Two of these, one from each end, insulate a small motor's steel core and hold its windings. Datum: the core's end face and axis.

- Core: 4 mm high, 24 mm outside, 12.4 mm yoke, four teeth 3 mm wide, pole shoes from 10.6 mm radius out, 2.4 mm openings between them.
- Each tooth takes 370 turns of 0.085 mm wire, built up 2 mm.
- Centre: an 8.8 mm tube with a key from the centre line to 1 mm on one side, out to 5 mm radius. The tube clamps the pair 3.3 mm beyond each end of the core.
- Three terminal pins, 0.7 mm in diameter, at 10.85 mm radius over the teeth at 90, 180 and 270 degrees from the key. They are gripped over 2 mm, then soldered.
- A magnet with a 25 mm bore turns round it.
- 400,000 a year, one design for both ends.

Soldering close by and thin walls suggest PBT with 30% glass. Everything opens along the axis, so a two-plate mould does it.

A skirt, 0.8 mm thick with 0.1 mm of play, reaches 1.95 mm into the slots. Two halves thus line the 4 mm core and leave 0.1 mm between them, so they seat on the steel and not on each other. The skirt also keeps the sheets in line.

Over the core a 0.8 mm floor carries the wire, between cheeks 2.5 mm high at the yoke and at the shoes. The trough is 2.6 mm wide: with 2 mm of build that is 5.2 mm², against about 3.7 mm² for 370 turns of 0.1 mm over the enamel. The cheeks end at 3.3 mm, where the tube clamps them.

The keyway is 2.2 mm wide and centred, so the same half fits either way up. The pin holes are 0.62 mm, for a press fit.

The model, in FreeCAD:

```python
"""Insulator. Half a bobbin: cheeks keep the turns on the teeth, and a skirt lines the slots and holds the stack in line."""

from math import cos, radians, sin, tan
import FreeCAD as App
import Part
from FreeCAD import Vector

DRAFT = 1
LEAN = tan(radians(DRAFT))
PLAY = 0.1
PRESS = 0.04
TUBE_D = 8.8
KEY_W = 1
KEY_R = 4.9
STATOR_D = 24
YOKE_D = 12.4
SHOE_R = 10.6
TOOTH_W = 3
SLOT_W = 2.4
LAMINATIONS = 8
LAMINATION_T = 0.5
STATOR_H = LAMINATIONS * LAMINATION_T
INSULATOR_T = 0.8
CHEEK_H = 2.5
COIL_IN, COIL_OUT = YOKE_D / 2 + PLAY + INSULATOR_T, SHOE_R - PLAY - INSULATOR_T
TERMINAL_D = 0.7
TERMINAL_GRIP = 2
TERMINAL_R = (COIL_OUT + STATOR_D / 2) / 2
TERMINAL_TEETH = (90, 180, 270)


def polar(r, angle):
    return r * cos(radians(angle)), r * sin(radians(angle))


def turned(profile):
    """A body of revolution about z."""
    points = [Vector(r, 0, z) for r, z in profile]
    face = Part.Face(Part.makePolygon(points + points[:1]))
    return face.revolve(Vector(0, 0, 0), Vector(0, 0, 1), 360)


def stator(skin, bottom, height):
    """Yoke, four teeth and their pole shoes, with a skin on all that faces the slots."""
    def disc(r):
        return Part.makeCylinder(r, height, Vector(0, 0, bottom))

    def block(length, width, x=0):
        return Part.makeBox(length, width, height, Vector(x - length / 2, -width / 2, bottom))

    shoes = disc(STATOR_D / 2).cut(disc(SHOE_R - skin))
    slots = [
        block(2 * SLOT_W, SLOT_W, SHOE_R).rotated(Vector(0, 0, 0), Vector(0, 0, 1), angle)
        for angle in (45, 135, 225, 315)
    ]
    length, width = 2 * (SHOE_R + PLAY), TOOTH_W + 2 * skin
    return shoes.cut(slots).multiFuse([
        block(length, width),
        block(width, length),
        disc(YOKE_D / 2 + skin),
    ]).removeSplitter()


skirt, top, flare = (STATOR_H - PLAY) / 2, INSULATOR_T + CHEEK_H, CHEEK_H * LEAN / 2

bore = Part.makeCylinder(TUBE_D / 2 + PLAY, skirt + top, Vector(0, 0, -skirt))
keyway = Part.makeBox(
    KEY_R + 2 * PLAY, 2 * (KEY_W + PLAY), skirt + top, Vector(0, -(KEY_W + PLAY), -skirt)
)
winding = turned([
    (COIL_IN - flare, INSULATOR_T),
    (COIL_OUT + flare, INSULATOR_T),
    (COIL_OUT + 2 * flare, top),
    (COIL_IN - 2 * flare, top),
])
terminals = [
    Part.makeCylinder(
        TERMINAL_D / 2 - PRESS, TERMINAL_GRIP, Vector(*polar(TERMINAL_R, tooth), top - TERMINAL_GRIP)
    )
    for tooth in TERMINAL_TEETH
]

insulator = (
    stator(PLAY + INSULATOR_T, -skirt, skirt + top)
    .cut(bore)
    .cut(keyway)
    .cut(stator(PLAY, -skirt, skirt))
    .cut(winding)
    .cut(terminals)
    .removeSplitter()
)

result = insulator
Part.show(result)
```
